Under a pool cleaner's lid, a push button rocks 5 degrees to free its hook, and a spring returns it. This part carries button and spring and limits the travel. Take x from the middle, y rearward, and z from the ends of the lid's two screw bosses, at (±24, 12) with pilots for 3.5 mm screws. The button's trunnions are 3.9 mm thick and 28 long, on an axis at y 14, z 2.5, either side of a tongue 15 wide; lid ribs at x ±12.5 hold them down. Its arm, 3.5 thick, hangs down through z -20, where it spans y -21 to -10.5 at rest. The coil spring, 8 mm outside in 0.8 mm wire, stands at y 1, is 19.5 long fitted below z 1, and pushes with about 9 N. The filter begins at z -23.8. Under water; 40,000 a year.

One moulding can be bearing, spring seat and stop together. I use glass-filled PP, which is stiff and doesn't swell in water, in a two-plate mould.

A 2.5 mm plate hangs 18.5 mm below the lid's bosses on two tapered cups. The screws go up inside the cups and clamp a 2.5 mm floor at the top, so standard 13 mm screws reach.

Two cheeks, 3 mm thick, stand close beside the button's tongue. Each has a 4.1 mm notch, open upward, for the 3.9 mm trunnion. The button simply drops in, and the lid's ribs keep its trunnions down against the spring.

The arm passes through a slot 4.6 mm wide from y -21 to y -8.5. Its front end stops the arm at rest and its rear end after 5 degrees, so the spring never sets the position. A tapered pip, 5.8 mm at its foot, centres the spring and is cored from below to avoid a sink.

CAD program (FreeCAD, mm):

```python
"""Latch holder. The ends of the lid's screw bosses, z 0 in the brief, are at z 240 here; x and y are the same."""

import math

import FreeCAD as App
import Part
from FreeCAD import Vector

DRAFT = 1
CLEAR = 1.1
SMALL_SCREW = 3.5
PIVOT, PRESS_ANGLE, ARM_Y, TONGUE_W = (14, 242.5), 5, (-17.5, -10.5), 15
HOLDER_Z, HOLDER_T, HOLDER_SCREW, TOWER_Z = 219, 2.5, (24, 12), 240
HOOK = 3.5
SPRING_Y = 1
SPRING_D = 8
SPRING_WIRE = 0.8


def lean(rise, angle=DRAFT):
    return rise * math.tan(math.radians(angle))


SIDES = (1, -1)


def side(x):
    return App.Placement(Vector(x, 0, 0), App.Rotation(Vector(1, 1, 1), 120))


def plan(z):
    return App.Placement(Vector(0, 0, z), App.Rotation())


def outline(plane, corners):
    """The closed wire through the corners, rounded where they have a radius."""
    marks = []
    for a, b, c in zip([corners[-1], *corners], corners, [*corners[1:], corners[0]]):
        p = Vector(b[0], b[1], 0)
        if len(b) < 3:
            marks.append([p])
            continue
        back = (Vector(a[0], a[1], 0) - p).normalize()
        on = (Vector(c[0], c[1], 0) - p).normalize()
        half = back.getAngle(on) / 2
        reach = b[2] / math.tan(half)
        middle = (back + on).normalize() * (b[2] / math.sin(half) - b[2])
        marks.append([p + back * reach, p + middle, p + on * reach])
    marks = [[plane.multVec(p) for p in m] for m in marks]
    edges = []
    for m, following in zip(marks, [*marks[1:], marks[0]]):
        if len(m) > 1:
            edges.append(Part.Arc(*m).toShape())
        if (m[-1] - following[0]).Length > 1e-6:
            edges.append(Part.LineSegment(m[-1], following[0]).toShape())
    return Part.Wire(edges)


def sketch(plane, corners):
    return Part.Face(outline(plane, corners))


def oblong(u0, u1, v0, v1):
    return [(u0, v0), (u1, v0), (u1, v1), (u0, v1)]


def both(half):
    """An outline from its right half."""
    return [*half, *((-c[0], *c[1:]) for c in half[::-1])]


def across(corners, half):
    """A side outline extruded to both sides."""
    return sketch(side(-half), corners).extrude(Vector(2 * half, 0, 0))


def post(at, length, d, draft=0):
    """A round boss or hole that narrows by the draft as it leaves its root."""
    if draft:
        return Part.makeCone(d / 2, d / 2 - lean(length, draft), length, Vector(*at))
    return Part.makeCylinder(d / 2, length, Vector(*at))


y, z = PIVOT
top = HOLDER_Z + HOLDER_T
pressed = y + (ARM_Y[1] - y) / math.cos(math.radians(PRESS_ANGLE)) + lean(z - HOLDER_Z, PRESS_ANGLE)

plate = sketch(plan(HOLDER_Z), both([(8, ARM_Y[0] - HOOK - 2.5, 3), (33, 4, 6), (33, 22, 6)]))
holder = plate.extrude(Vector(0, 0, HOLDER_T))
bosses = [post((0, SPRING_Y, top), 3, SPRING_D - 2 * SPRING_WIRE - 0.6, 8)]
holes = [post((0, SPRING_Y, HOLDER_Z), 3.5, 2.5)]
for s in SIDES:
    middle, at = s * (TONGUE_W / 2 + 1.6), (s * HOLDER_SCREW[0], HOLDER_SCREW[1])
    inset = lean(z + 2 - top, 0.8)
    foot = outline(plan(top), oblong(middle - 1.5, middle + 1.5, y - 5.5, y + 5.5))
    head = outline(plan(z + 2), oblong(middle - 1.5 + inset, middle + 1.5 - inset, y - 5.5 + inset, y + 5.5 - inset))
    bosses.append(Part.makeLoft([foot, head], True, True))
    bosses.append(post((*at, top), TOWER_Z - top, 12.6, DRAFT))
    holes.append(post((*at, HOLDER_Z), TOWER_Z - HOLDER_T - HOLDER_Z, 8.2, DRAFT))
    holes.append(post((*at, top), 30, CLEAR * SMALL_SCREW))
holes.append(across([(y - 2.05, z - 2.05, 2.04), (y + 2.05, z - 2.05, 2.04), (y + 2.2, z + 4), (y - 2.2, z + 4)], 12))
slot_y = ARM_Y[0] - HOOK
holes.append(Part.makeBox(4.6, pressed - slot_y, HOLDER_T, Vector(-2.3, slot_y, HOLDER_Z)))

holder = holder.multiFuse(bosses).removeSplitter()
for hole in holes:
    holder = holder.cut(hole)

result = holder.removeSplitter()
Part.show(result)
```
